- What it does: the exhaust valve of a 159 cc air-cooled engine closes on it, 40 times a second at full speed.
- Cylinder head: aluminium, about 205 °C at full load. It has a bore of 23.00, 5 deep from the combustion chamber's roof.
- Valve: 21 across, with a 45° face that narrows to 18. Its outer edge is level with the roof when shut.
- The valve lands at 0.4 m/s and is held shut by 68 N.
- Hot exhaust gas flows through; no lubrication.
- It must not come loose when hot.
- 30,000 a year.

Aluminium would be beaten in by the valve, so the seat is a hardened ring of sintered steel. Pressing gives nearly the final shape, and only the outside and the cone are ground. The cone is ground last, with the ring in the head and the wheel centred on the valve's guide: the press fit squeezes the ring a little, and the valve has to meet it all round.

Staying put when hot decides the fit. Aluminium grows about 10 millionths per kelvin more than steel. Over 23 mm and 180 K the bore opens by 0.04 mm more than the ring. I make the ring 23.07 mm, so about 0.03 mm of grip is left at full load.

It is 5 mm high and fills its bore. The 45° cone runs from 21 mm at the roof to the 18 mm throat, 1.5 mm deep, and leaves a wall of 2.5 mm below it. The leading edge steps in by 0.15 mm and then has a 0.5 mm chamfer, which guides the ring into the head. The small land also spares the press punch a feather edge.

CAD program (FreeCAD, mm):

```python
"""Exhaust seat."""

import FreeCAD as App
import Part
from FreeCAD import Vector

LEAD_IN = 0.5  # chamfer on the ring's leading edge
VALVE_D, THROAT_D = {"inlet": 24, "exhaust": 21}, {"inlet": 20, "exhaust": 18}
VALVE_SEAT_D = {valve: d + 2 for valve, d in VALVE_D.items()}  # 4.5 of metal stands between the seats
VALVE_SEAT_H = 5
VALVE_SEAT_FIT = 0.07


def spun(profile):
    """A profile (radius, place along the axis) revolved about Z."""
    points = [Vector(r, 0, z) for r, z in profile]
    face = Part.Face(Part.makePolygon(points + points[:1]))
    return face.revolve(Vector(0, 0, 0), Vector(0, 0, 1), 360)


def pressed_edge(r, end, way, stock):
    """The chamfer of a sintered bush ends in a land, so that the punch has no feather edge."""
    return [(r + stock, end - way * LEAD_IN), (r - 0.15, end - way * LEAD_IN), (r - 0.15 - LEAD_IN, end)]


def valve_seat_profile(valve, stock=0):
    r, rim, throat = (VALVE_SEAT_D[valve] + VALVE_SEAT_FIT) / 2, VALVE_D[valve] / 2, THROAT_D[valve] / 2  # the hot head lets go of 0.04 of the fit
    return [(rim, 0), (r + stock, 0), *pressed_edge(r, VALVE_SEAT_H, 1, stock), (throat, VALVE_SEAT_H), (throat, rim - throat)]


result = spun(valve_seat_profile("exhaust"))
Part.show(result)
```
